Four screws raise a robot's load deck by 40 mm. Each hangs from a beam under the deck and does not turn; a nut in the chassis turns round it. Heights are in mm below the face on which the screw meets the beam.
- The beam has a slot 9.1 wide and 3 deep for the screw's head. An M5 countersunk screw comes down through it and reaches 5 into the head.
- The nut is bronze, Tr12 x 3, with 24 of thread. It spans 7 to 31 with the deck down, and 47 to 71 with the deck up.
- At least 15 of full thread must stay engaged at both ends of travel.
- The chassis floor is at 89 with the deck down.
- Load: 720 N in compression. The nut's torque on one screw is at most 3.5 N m.
- The screw is greased, and dust gets in.
- Annual need: 400.

Strength hardly matters here. The weakest section is the neck round the M5 thread, and 720 N over 36 mm² is 20 MPa. The nut's 3.5 N m also passes through the neck to the flats: over a torsional section modulus of 102 mm³ it adds 34 MPa of shear. Together that is equivalent to 63 MPa, and C45 yields at over 300. C45 gives a hard-wearing partner for the bronze nut. The screw is turned, threaded against the tailstock and blackened.

It is 70 mm long. With the deck up, its end stops 1 mm short of the bottom of the nut's thread, and about 19 mm of full thread stays engaged. With the deck down it ends 19 mm above the chassis floor.

Two flats, 9 mm apart and 4 mm long, lie in the beam's slot and stop it from turning, so the M5 screw only has to hold it up. Below them a relief 8.4 mm across and 4.5 mm long lets the threading tool run out, since the thread's core is 8.5 mm.

Both ends of the thread are chamfered at 45° to below the root. Otherwise the last turn would thin to a sharp edge that scrapes the bronze.

The model, in build123d:

```python
"""Lift screw."""

import math
from functools import cache
from build123d import *

def tan(degrees):
    return math.tan(math.radians(degrees))


SIDES = (1, -1)
UNDER = (Align.CENTER, Align.CENTER, Align.MAX)
LEAD_IN = 0.5
PITCH = {2.5: 0.45, 3: 0.5, 4: 0.7, 5: 0.8, 6: 1, 8: 1.25}
LEAD = 3
SPINDLE_D, SPINDLE_CORE, SPINDLE_L, SPINDLE_FLATS, SPINDLE_NECK, SPINDLE_TAP = 12, 8.5, 70, 9, 4, 7  # Tr12 x 3, DIN 103
SPINDLE_RELIEF = 4.5
SPINDLE_RELIEF_D = 8.4
SPINDLE_RUN_OUT = -7
SPINDLE_ROOT_W = 0.95
THREAD_CHAMFER = 2  # 45 degrees, to past the root at the screw's lower end, so that no turn runs out to a feather


def tapped(places, d, depth):
    """Blind threads, drilled three pitches deeper."""
    with Locations(*places):
        Cylinder(d / 2, depth, align=UNDER, mode=Mode.SUBTRACT)
        Cylinder((d - PITCH[d]) / 2, depth + 3 * PITCH[d], align=UNDER, mode=Mode.SUBTRACT)


def turned(*outline):
    """Revolves an outline of (diameter, z) about z."""
    with BuildSketch(Plane.XZ) as half:
        Polygon(*[(d / 2, z) for d, z in outline], align=None)
    revolve(half.sketch, Axis.Z)


def trapezoid_thread(root, width, open_to, z0, z1):
    """Cuts a right-hand groove with 30 degree flanks, that wide at the root; it passes +x at z0 and at each lead from there."""
    flare = width / 2 + abs(open_to - root) / 2 * tan(15)
    with BuildSketch(Plane.XZ) as section:
        Polygon((root / 2, -width / 2), (open_to / 2, -flare), (open_to / 2, flare), (root / 2, width / 2), align=None)
    turn = Solid.sweep(section.sketch.face(), Wire([Edge.make_helix(LEAD, LEAD, root / 2)]), is_frenet=True)
    for k in range(math.ceil((z1 - z0) / LEAD)):
        add(Pos(0, 0, z0 + k * LEAD) * turn, mode=Mode.SUBTRACT, clean=False)


@cache
def make_lift_screw():
    """Tr12 x 3, blackened and greased; z = 0 is the end that bears on the beam."""
    relief, step = -SPINDLE_NECK - SPINDLE_RELIEF, (SPINDLE_D - SPINDLE_RELIEF_D) / 2
    with BuildPart() as screw:
        turned((0, 0), (SPINDLE_D - 1, 0), (SPINDLE_D, -LEAD_IN), (SPINDLE_D, -SPINDLE_NECK), (SPINDLE_RELIEF_D, -SPINDLE_NECK), (SPINDLE_RELIEF_D, relief), (SPINDLE_D, relief - step),
               (SPINDLE_D, THREAD_CHAMFER - SPINDLE_L), (SPINDLE_D - 2 * THREAD_CHAMFER, -SPINDLE_L), (0, -SPINDLE_L))
        trapezoid_thread(SPINDLE_CORE, SPINDLE_ROOT_W, SPINDLE_D + 0.6, SPINDLE_RUN_OUT - LEAD * math.ceil(SPINDLE_L / LEAD), SPINDLE_RUN_OUT)
        with Locations(*[(0, s * (SPINDLE_FLATS + SPINDLE_D) / 2, 0) for s in SIDES]):
            Box(SPINDLE_D, SPINDLE_D, SPINDLE_NECK, align=UNDER, mode=Mode.SUBTRACT)
        tapped([Pos()], 5, SPINDLE_TAP)
    return screw.part


result = make_lift_screw()
```
